Design the piece that carries the wire round the front end of a stator tooth. The coil is wound directly over it, 58 turns of 0.5 mm enamelled wire under tension, and later sits on the tooth with it.

Datum: the stack's end face and the motor's axis. The tooth is 4.4 wide. On each of its flanks lies an insulating paper 0.2 thick that stands 2.5 out of the stack. The coil fills the radius from 17.4 to 23.95, with paper out to 24.15. Wire must have at least 2.5 mm of surface path to the iron and must not be cut by the papers' edges. Class F winding, flame-retardant material, varnished in place. Twelve a motor, 240,000 a year.

Wire under tension needs a stiff, smooth saddle, and 240,000 a year pays for a mould, so this is PA6-GF30 V0.

The section is a T. The neck is 4.4 wide, like the tooth, and stands between the two papers. At 2.55, just above their edges, it widens to a head 4.8 wide that covers them. From the wire to the iron the way is then 0.2 under the head and 2.5 down the paper: 2.7 in all.

The head is 0.8 thick and its long edges are rounded 0.7, so the enamel bends over a radius larger than the wire. Along the tooth the piece runs from 17.4 to 24.15, under the whole coil and the paper outside it.

A pocket from below leaves walls of 1.1, which avoids a thick lump that would sink. It has 1° of draft.

CAD program (build123d, mm):

```python
"""Front insulator."""

from build123d import *

DRAFT = 1
MOULD_R = 0.6
TOOTH_W = 4.4
SHOE_BACK = 17.2
SLOT_FLOOR = 24.4
LINER_T = 0.2
LINER_OUT = 2.5
LINER_PLAY = 0.05
COIL_IN, COIL_OUT = SHOE_BACK + LINER_T, SLOT_FLOOR - 2 * LINER_T - LINER_PLAY
NECK_H, SADDLE_T, SADDLE_R, INSULATOR_WALL = LINER_OUT + LINER_PLAY, 0.8, 0.7, 1.1
SADDLE_H = NECK_H + SADDLE_T
UP = (Align.CENTER, Align.CENTER, Align.MIN)
DOWN = (Align.CENTER, Align.CENTER, Align.MAX)
start = COIL_IN

length = COIL_OUT + LINER_T - start
with BuildPart(mode=Mode.PRIVATE) as block:
    with Locations((start + length / 2, 0, NECK_H)):
        Box(length, TOOTH_W + 2 * LINER_T, SADDLE_T, align=UP)
        fillet(block.edges().filter_by(Axis.X).group_by(Axis.Z)[-1], SADDLE_R)
        Box(length, TOOTH_W, NECK_H, align=DOWN)
    with BuildSketch():
        with Locations((start + length / 2, 0)):
            RectangleRounded(length - 2 * INSULATOR_WALL, TOOTH_W - 2 * INSULATOR_WALL, MOULD_R)
    extrude(amount=SADDLE_H - INSULATOR_WALL, taper=DRAFT, mode=Mode.SUBTRACT)

result = block.part
```
